A line cable's lug needs a firm seat at the top of an outdoor fuse cutout. This part backs the silvered copper contact strip, 36 mm wide, onto which the lug is bolted. Take the frame bolt's axis and the hood's upper face as datum. The part lies on that face, held by the M10 frame bolt and by a 5 mm rivet 23 mm in front of it. The contact strip rises behind the bolt, with its near face 21.9 mm from the bolt's axis, and the lug's M10 stud crosses it 44.6 mm above the hood. Both bolts have a 10 mm square neck, 4 mm long, and are tightened from the nut side only. Rain reaches every surface.

Two faces at right angles have to be joined stiffly, so this is an L of strip, stamped in a progressive die with one bend of 5 mm inside radius. Hard-rolled copper matches the contact that it is clamped to, but the faces that meet are tin and silver, and in a wet joint the tin would slowly corrode. Contact grease, smeared on both faces before they are clamped, keeps the water out. The lug lies on the contact itself, so its current doesn't depend on this joint. Tin protects the surface.

The thickness, 4.76 mm, follows from the bolts: their 4 mm necks end inside the plate, so the nut clamps the stack and not the neck. Both bolt holes are 11 mm squares, in which a 10 mm neck cannot turn. One spanner is then enough.

At 36 mm wide it backs the contact strip fully. The stud sits 18 mm from the end and from both sides, and the end's corners are rounded to 13 mm. The other leg runs 46 mm past the frame bolt and has a 5.1 mm hole for the rivet.

CAD program (build123d, mm):

```python
"""Top terminal. Up is -X and front is +Z; the origin is on the frame bolt's axis, 3.42 mm below the hood's upper face."""

from build123d import *

BOLT_HOLE = 11
CONTACT_T = 1.9
HOOD_T = 1.52
HOOD_X = -CONTACT_T - HOOD_T / 2
TOP_RIVET_Z = 23
RIVET_HOLE = 5.1
TERMINAL_T, TERMINAL_W, TERMINAL_R, TERMINAL_NOSE, CORNER = 4.76, 36, 5, 13, 3
TERMINAL_X = HOOD_X - (HOOD_T + TERMINAL_T) / 2
TOP_STUD = (-48, -19.5)
TOP_TERMINAL_PATH = [(-66, TOP_STUD[1]), (TERMINAL_X, TOP_STUD[1]), (TERMINAL_X, 46)]


def strip(path, thick, radius, width, corners=(0, 0)):
    """A strip bent along a middle line, with corner radii at its two ends."""
    with BuildPart() as bent:
        with BuildSketch(Plane.XZ):
            with BuildLine():
                FilletPolyline(*path, radius=radius + thick / 2)
            trace(line_width=thick)
        extrude(amount=width / 2, both=True)
        for (x, z), corner in zip((path[0], path[-1]), corners):
            if corner:
                fillet(bent.faces().sort_by_distance((x, 0, z))[0].edges().sort_by(SortBy.LENGTH)[:2], corner)
    return bent.part


def across(x, z, y=0):
    """A place whose z runs toward -X, up from the hood."""
    return Location((x, y, z), (0, -90, 0))


with BuildPart() as terminal:
    add(strip(TOP_TERMINAL_PATH, TERMINAL_T, TERMINAL_R, TERMINAL_W, (TERMINAL_NOSE, CORNER)))
    with Locations((TOP_STUD[0], 0, TOP_STUD[1]), (TERMINAL_X, 0, 0)):
        Box(BOLT_HOLE, BOLT_HOLE, BOLT_HOLE, mode=Mode.SUBTRACT)
    with Locations(across(0, TOP_RIVET_Z)):
        Hole(RIVET_HOLE / 2)

result = terminal.part
```
